Between a ball bearing and the finger arm outside it, on each shaft end of an air gripper, this spacer fixes how far the arm can be pushed on. From the bearing's outer face the arm begins at 2.5 mm; the shaft is 10.01 mm thick for the first 0.5 mm and 9.97 beyond. Only the bearing's inner ring, up to 11.2 mm across, may be touched, since a fixed shield begins at 11.4, and a fixed retaining ring with a 14.2 mm bore surrounds the first millimetre. It turns with the shaft in coolant mist, and 6,000 are needed a year.

Stainless 303 turns freely and stands the coolant outside the seals. The spacer is drilled, chamfered and parted off in one chucking.

Its length, 2.5 mm, is the distance to be kept. The 10.1 mm bore slips over the thicker part of the shaft too.

A plain ring no wider than 11.2 mm would have a wall of only 0.55 mm. The outside is therefore 11.8 mm, with 0.3 mm chamfers at both ends that bring the faces back to 11.2. The shield stays untouched, and 1.2 mm of air remains to the retaining ring.

The model, in CadQuery:

```python
"""Arm spacer."""

import cadquery as cq

LEAD = 0.3
BEARING_W = 4
BEARING_Y = 9
RING_Y = BEARING_Y + BEARING_W
JAW_Y = 45
ARM_T = 7
SPACER_D, SPACER_BORE = 11.8, 10.1
SPACER_L = JAW_Y / 2 - ARM_T - RING_Y

spacer = (
    cq.Workplane("XY")
    .circle(SPACER_D / 2)
    .extrude(SPACER_L)
    # The chamfers keep its faces within the bearing's inner ring
    .edges("%CIRCLE")
    .chamfer(LEAD)
    .faces(">Z")
    .workplane()
    .hole(SPACER_BORE)
)

result = spacer
```
